- The front of a gas grill that carries its knobs, light switch and igniter.
- Datum: middle of the cart, counter top, back of the cart; y negative to the front, z up.
- Five valves with 8 mm stems at x = -327, -183, -39, 127 and 298. Each stem crosses the panel at y = -481, z = -109 and points forward, 30 degrees above horizontal.
- Valve lugs and 56 mm bezels seat on a plane at 45 degrees, with two M4 screws 28 mm apart.
- On the same line: a switch for a 13.2 × 19.5 mm opening at x = -407 and an igniter with an 18 mm thread at x = 392.
- A wall stands behind at y = -405. End plates, 1 mm thick, close the ends at x = ±470; they are welded to the panel and screwed to the wall, and so hold it.
- A tray front slides below z = -177. Its fixed trim is screwed up at x = 320 and 430, y = -501.
- Nothing beyond y = -530.
- Carries about 2 kg; rain, grease, hot hands.
- Yearly need: 10,000.

The valves fix a 45 degree face; the rest of the profile keeps falling rain off its holes, but not off its lowest 21 mm, which stand in front of the nose. The top runs forward to a nose at y = -502, then the sheet slopes back under to y = -437 before the knob face begins. The stem holes end about 16 mm behind the nose, so rain falling straight down misses them.

The knob face is 113 mm long, enough for the 56 mm bezels. Below it the panel drops to z = -176 and turns back 27 mm, which stiffens the lower edge and takes the tray trim's screws.

One sheet of 1 mm stainless 430, 938 mm long, is pierced flat and then folded six times. It leaves 1 mm at each end for the end plates. Stem holes are 14 mm, because the stems lean 15 degrees from square to the face. The bezel screws pass through 4.8 mm holes into the valves, so the same screws hold both.

CAD program (CadQuery, mm):

```python
"""Control panel."""

import cadquery as cq

T = 1
THIN = 0.8
PILOT = 3.2
CLEAR = 4.8
HALF, FRONT = 470, -405
DROP, NOSE, CHIN = -176, -502, -517
FASCIA = [(FRONT, 0), (NOSE, 0), (NOSE, -25), (-437, -65), (CHIN, -145), (CHIN, DROP)]
KNOB_XS, SWITCH_X, IGNITER_X = (-327, -183, -39, 127, 298), -407, 392
KNOB_Y = -481
KNOB_Z = -109
BEZEL_PITCH = 28
SIDES = (-1, 1)
PANEL = cq.Plane(origin=(0, KNOB_Y, KNOB_Z), xDir=(1, 0, 0), normal=(0, -1, 1))
CUT_DEPTH = 6


def round_edges(sheet, corners, radius):
    """Rounds the edges along x that pass through corners (y, z)."""
    edges = [sheet.edges(cq.selectors.NearestToPointSelector((0, y, z))).val() for y, z in corners]
    return sheet.newObject(edges).fillet(radius)


def fold(points, width, t=T):
    """Sheet folded along points (y, z), centred on x. The metal lies left of the line."""
    corners = [cq.Vector(*p) for p in points]
    lefts = [cq.Vector(0, 0, 1).cross(b - a).normalized() for a, b in zip(corners, corners[1:])]
    near, far, outer, inner = [], [], [], []
    for corner, a, b in zip(corners, lefts[:1] + lefts, lefts + lefts[-1:]):
        other, turn = corner + (a + b) * (t / (1 + a.dot(b))), a.cross(b).z
        near.append((corner.x, corner.y))
        far.append((other.x, other.y))
        if abs(turn) > 1e-6:
            outer.append(near[-1] if turn > 0 else far[-1])
            inner.append(far[-1] if turn > 0 else near[-1])
    sheet = cq.Workplane("YZ", origin=(-width / 2, 0, 0)).polyline(near + far[::-1]).close().extrude(width)
    sheet = round_edges(sheet, outer, 2 * t)
    return round_edges(sheet, inner, t)


def fascia(width):
    return fold([(FRONT, -12), *FASCIA, (CHIN + 27, DROP)], width - 2 * T)


def make_control_panel():
    valves = cq.Workplane(PANEL).pushPoints([(x, 0) for x in KNOB_XS]).circle(14 / 2).extrude(-CUT_DEPTH)
    bezel_screws = (
        cq.Workplane(PANEL)
        .pushPoints([(x + s * BEZEL_PITCH / 2, 0) for x in KNOB_XS for s in SIDES])
        .circle(CLEAR / 2)
        .extrude(-CUT_DEPTH)
    )
    switch = (
        cq.Workplane(PANEL)
        .moveTo(SWITCH_X, 0)
        .rect(13.2, 19.5)
        .extrude(-CUT_DEPTH)
        .edges("|(0,-1,1)")
        .fillet(0.5)
    )
    igniter = cq.Workplane(PANEL).moveTo(IGNITER_X, 0).circle(18.4 / 2).extrude(-CUT_DEPTH)
    tray_trim = (
        cq.Workplane("XY", origin=(0, 0, DROP - THIN))
        .pushPoints([(x, CHIN + 16) for x in (320, 430)])
        .circle(PILOT / 2)
        .extrude(CUT_DEPTH)
    )
    return fascia(2 * HALF).cut(valves).cut(bezel_screws).cut(switch).cut(igniter).cut(tray_trim)


result = make_control_panel()
```
